- Locks a drone's battery door by standing in a slot of the body's floor above it.
- Datum: latch axis in the door's inner face; x up along the door, z outward, mm.
- Knob's shaft: 8 round with two flats 6.4 apart, square to x. It ends at z −2.5 with an M2.5 thread in it.
- Floor: between x 12.7 and 14.8. Its slot runs from z −1.35 to −4.85 and y −5 to 13.
- Two pegs on the door, 4 high, stop the tongue after a quarter turn. Shut, it points along +x against a face at y −4; open, along +y against a face at x −4.
- Load: the battery can push the door outward with 20 N at the slot.
- The tongue must find its slot although the door has some play.
- Dry outdoor use; 100 a year.

The slot, the pegs and the knob's shaft set most of this piece; what remains is to make the blade strong enough and easy to engage. I print it flat in nylon powder, so the layers run along the blade.

The blade is 8 mm wide, so its edges meet both pegs squarely. It reaches 16 mm, about 1 mm past the floor's upper side. At 2.5 mm thick, with 20 N acting 7.7 mm from the hub, it bends at about 20 MPa against the nylon's 42 or more. It stands only 0.15 mm from the slot's outer side, so the shut door hardly rattles. An 0.8 mm chamfer along that face leads it in, and the end's corners are rounded to 2.5 mm.

The 12 mm hub is 4 mm high. Its socket has flats with 0.15 mm of play a side and leaves a 1.5 mm web, which an M2.5 screw pulls against the shaft's end.

CAD program (build123d, mm):

```python
"""Latch tongue. Origin on the latch's axis in the door's inner face, x up along the door, z outward. Shut, it stands in a slot of the body's floor."""

from build123d import *

FIT = 0.3  # play a side between printed pieces
LATCH_SHAFT = 8
LATCH_FLATS = 6.4
TONGUE, TONGUE_HUB, TONGUE_WEB = (16, 8, 2.5), (12, 4), 1.5  # reach, width, thickness
DOWN = (Align.CENTER, Align.CENTER, Align.MAX)
CLEAR = {3: 3.4, 2.5: 2.9, 2: 2.4}  # clearance holes


def latch_key(play):
    """The end of the knob's shaft, which turns the tongue by two flats."""
    with BuildSketch() as key:
        Circle(LATCH_SHAFT / 2 + play)
        Rectangle(LATCH_FLATS + 2 * play, 2 * LATCH_SHAFT, mode=Mode.INTERSECT)
    return key.sketch


LATCH_END = TONGUE_WEB - TONGUE_HUB[1]  # the shaft's end bears on the tongue's web

key = latch_key(FIT / 2)
with BuildPart() as tongue:
    with BuildSketch(Plane.XY.offset(-TONGUE_HUB[1])) as blade:
        Rectangle(*TONGUE[:2], align=(Align.MIN, Align.CENTER))
        fillet(blade.vertices().group_by(Axis.X)[-1], 2.5)
    extrude(amount=TONGUE[2])
    chamfer(tongue.faces().sort_by(Axis.Z)[-1].edges(), 0.8)  # lead-in
    Cylinder(TONGUE_HUB[0] / 2, TONGUE_HUB[1], align=DOWN)
    extrude(key, amount=LATCH_END, mode=Mode.SUBTRACT)
    Cylinder(CLEAR[2.5] / 2, TONGUE_HUB[1], align=DOWN, mode=Mode.SUBTRACT)

result = tongue.part
```
